- Joins two stepper motors to a gear housing below and an arm's mounting block above. Datum: centre of the motor face, z up.
- Motors: 28 mm square, axes at x = ±28; pilots 22 x 1.5 mm; four M2.5 threads on a 23 mm square, only 2.5 mm deep for certain.
- Gear housing: 100 x 31 mm, corners R3. Its 2.5 mm dowels at (±47, 0) stand 3.5 mm proud; M3 screws rise through it at (±45.5, ±10).
- Mounting block: 19 x 14 mm, corners R2, centred at (0, -3); M2.5 screws come down through it at (±6.5, -3).
- On the centre line below, a 35 mm wheel turns from z = -6.8; its 6 mm shaft ends at z = -5.1.
- A 4 mm rubber grommet holds a sensor lead on the axis.
- Carries a 0.7 kg head and 0.26 N m about z.
- Wiped clean; 500 a year.

The plate sets the gear centres, so motor seats and dowel holes are milled in one set-up, in 6061-T6 for low mass. Black anodising stands the wiping.

At 6.5 mm thick it stays 0.3 mm clear of the wheel. A 26 mm square pocket, 1.8 mm deep, leaves 0.4 mm over the shaft's end.

The motors' shallow threads decide the screw seats. With 3.9 mm of plate under the head, an M2.5 x 6 screw reaches 2.1 mm into the motor, short of the 2.5 mm that is certain. Its head lies 0.1 mm inside the underside, clear of the housing.

The housing's M3 screws and the block's M2.5 screws thread straight into the plate, so there are no loose nuts. A recess 0.8 mm deep, with 0.1 mm of play, locates the block and takes the turning load off its screws. The grommet's hole is 3.8 mm, which squeezes the rubber on to the lead.

The model, in CadQuery:

```python
"""Motor plate."""

import cadquery as cq

WIDTH, THICK, EDGE_R = 100, 31, 3
LEAD_IN = 0.3
CLEARANCE = {2: 2.2, 2.5: 2.7, 3: 3.4}  # drills for screws to pass
MOTOR_X = 28
MOTOR_PITCH = 23
PILOT_D = 22
MOTOR_HOLES = [(x * MOTOR_PITCH / 2, y * MOTOR_PITCH / 2) for x in (-1, 1) for y in (-1, 1)]
PLATE_T = 6.5
MOTOR_CBORE_D, MOTOR_SEAT = 4.8, 3.9  # the screws' tips stay short of the 2.5 that a NEMA 11 face is tapped at least
HUB_POCKET_W, HUB_POCKET_R, HUB_POCKET_DEPTH = 26, 5, 1.8
BLOCK_W = 19
BLOCK_T = 14
BLOCK_R = 2
BLOCK_Y = -3
BLOCK_SUNK, BLOCK_PLAY = 0.8, 0.1
BLOCK_HOLES = [(x, 0) for x in (-6.5, 6.5)]
CASE_HOLES = [(x * 45.5, y * 10) for x in (-1, 1) for y in (-1, 1)]
DOWELS = [(x * 47, 0) for x in (-1, 1)]
DOWEL_D = 2.5
LEAD_HOLE_D = 3.8
PILOTS = [(x, 0) for x in (-MOTOR_X, MOTOR_X)]
MOTOR_SCREWS = [(cx + x, y) for cx, _ in PILOTS for x, y in MOTOR_HOLES]
BLOCK_SCREWS = [(x, y + BLOCK_Y) for x, y in BLOCK_HOLES]
SLIP = 0.02  # added to the dowels' holes, so that the plate slides on


def block_recess():
    """Locates the mounting block."""
    return (
        cq.Sketch()
        .push([(0, BLOCK_Y)])
        .rect(BLOCK_W + BLOCK_PLAY, BLOCK_T + BLOCK_PLAY)
        .reset()
        .vertices()
        .fillet(BLOCK_R)
    )


hub_pocket = cq.Sketch().rect(HUB_POCKET_W, HUB_POCKET_W).vertices().fillet(HUB_POCKET_R)

plate = (
    cq.Workplane("XY")
    .rect(WIDTH, THICK)
    .extrude(-PLATE_T)
    .edges("|Z")
    .fillet(EDGE_R)
)

# from the top
plate = (
    plate.faces(">Z").workplane(origin=(0, 0, 0))
    .pushPoints(PILOTS)
    .cskHole(PILOT_D, PILOT_D + 2 * LEAD_IN, 90)
    .pushPoints(CASE_HOLES)
    .hole(3)
    .pushPoints(BLOCK_SCREWS)
    .hole(2.5)
)

# from the underside
plate = (
    plate.faces("<Z").workplane(origin=(0, 0, 0))
    .pushPoints(MOTOR_SCREWS)
    .cboreHole(CLEARANCE[2.5], MOTOR_CBORE_D, PLATE_T - MOTOR_SEAT)
    .pushPoints(DOWELS)
    .cskHole(DOWEL_D + SLIP, DOWEL_D + SLIP + 2 * LEAD_IN, 90)
)
plate = (
    plate.faces("<Z").workplane(origin=(0, 0, 0))
    .placeSketch(hub_pocket)
    .cutBlind(-HUB_POCKET_DEPTH)
)

# the mounting block's recess, and the lead hole in its floor
plate = (
    plate.faces(">Z").workplane(origin=(0, 0, 0))
    .placeSketch(block_recess())
    .cutBlind(-BLOCK_SUNK)
)
plate = (
    plate.faces(">Z").workplane(offset=-BLOCK_SUNK, origin=(0, 0, 0))
    .pushPoints([(0, 0)])
    .cskHole(LEAD_HOLE_D, LEAD_HOLE_D + 2 * LEAD_IN, 90)
)

result = plate
```
